Two low knobs drive a microscope's stage through nested shafts, inside a housing that hangs from the moving stage plate. Measured down from the plate's underside, the housing sits in a 16.05 mm bore from 0 to 12.5 mm, and above that it fills a 16 mm hole through the 8 mm plate, where it holds a bush 12.03 mm across and 8 mm long. An 11 mm pinion turns inside it from 1.5 to 8.5 mm and meets a rack whose teeth reach to 4.5 mm from the axis; the pinion's 7.95 mm shaft runs in two bushes, 10.03 mm across and 8 mm long, the upper one ending at 8.55 mm, and a knob face at 203.5 mm squeezes a wave washer into a 0.85 mm gap under the housing, with up to 45 N mm of turning torque, spills and ethanol wiping, for 400 microscopes a year.

The housing has to hold three bushes in line over 200 mm and let a rack in at the side. It is made from 16 mm aluminium tube with a 9 mm bore, so no long hole is drilled. That bore clears the 7.95 mm shaft by 0.5 mm all round, and the shaft touches only its bushes.

Both ends are turned. Seats of 10 mm take the shaft's two bushes, whose middles are 186 mm apart, which keeps the shaft steady. Above them a 12 mm bore clears the 11 mm pinion by 0.5 mm and holds the top bush.

A window is milled from 1 to 9 mm below the plate, to 4.2 mm from the axis. The rack's teeth, at 4.5 mm, pass with 0.3 mm to spare.

The foot lies 202.65 mm below the plate, which leaves the washer its 0.85 mm. The last 20 mm are reduced to 13 mm outside. Anodising protects the tube from ethanol.

CAD program (build123d, mm):

```python
"""Stalk: the housing of the two shafts. Z runs up from the bench; the plate's underside is at MIDDLE_Z."""

from build123d import *

PLAY = 0.05
MIDDLE_Z = 341.5
MIDDLE_TOP = 349.5
X_RACK_Z = 333
SUB = Mode.SUBTRACT


def start(axis, span):
    low, high = sorted(span)
    return {"X": Plane.YZ.offset(low), "Y": Plane.XZ.offset(-high), "Z": Plane.XY.offset(low)}[axis], high - low


def prism(axis, corners, span, r=0, mode=Mode.ADD, taper=0, at=Location()):
    """An outline across the axis, extruded over the span. A corner's third number is its radius."""
    plane, length = start(axis, span)
    with BuildSketch(plane) as outline:
        Polygon(*[c[:2] for c in corners], align=None)
        for corner in corners:
            if radius := (*corner[2:], r)[0]:
                fillet(outline.vertices().sort_by_distance(corner[:2])[0], radius)
    extrude(at * outline.sketch, length, dir=Plane(at * plane.location).z_dir, taper=taper, mode=mode)


def block(x, y, z, r=0, axis="Z", **how):
    """A box between limits (one number: that far to each side), its edges along the axis rounded."""
    x, y, z = [s if isinstance(s, tuple) else (-s, s) for s in (x, y, z)]
    u, v, span = {"X": (y, z, x), "Y": (x, z, y), "Z": (x, y, z)}[axis]
    prism(axis, [(u[0], v[0]), (u[1], v[0]), (u[1], v[1]), (u[0], v[1])], span, r, **how)


def turned(*profile, at=(Location(),), mode=Mode.ADD):
    """A profile of (diameter, z) revolved about z."""
    with BuildSketch(Plane.XZ) as section:
        Polygon(*[(d / 2, z) for d, z in profile], align=None)
    add([place * Solid.revolve(section.sketch.face(), 360, Axis.Z) for place in at], mode=mode)


def stepped(z, *steps):
    """The profile of a solid of steps (diameter, up to z)."""
    profile = [(0, z)]
    for d, end in steps:
        profile += [(d, profile[-1][1]), (d, end)]
    return *profile, (0, profile[-1][1])


def holes(places, z, *steps):
    turned(*stepped(z, *steps), at=places, mode=SUB)


def bore(z, *steps):
    holes([Location()], z, *steps)


STALK_FOOT, STALK_SEAT = 138.85, X_RACK_Z - 0.05

with BuildPart() as part:
    turned((0, STALK_FOOT), (13, STALK_FOOT), (13, 159), (16, 164), (16, MIDDLE_Z), (16 - PLAY, MIDDLE_Z), (16 - PLAY, MIDDLE_TOP), (0, MIDDLE_TOP))
    bore(STALK_FOOT, (10, STALK_FOOT + 8), (9, STALK_SEAT - 8), (10, STALK_SEAT), (12, MIDDLE_TOP))
    block(8, (-8, -4.2), (X_RACK_Z - 0.5, X_RACK_Z + 7.5), mode=SUB)

result = part.part
```
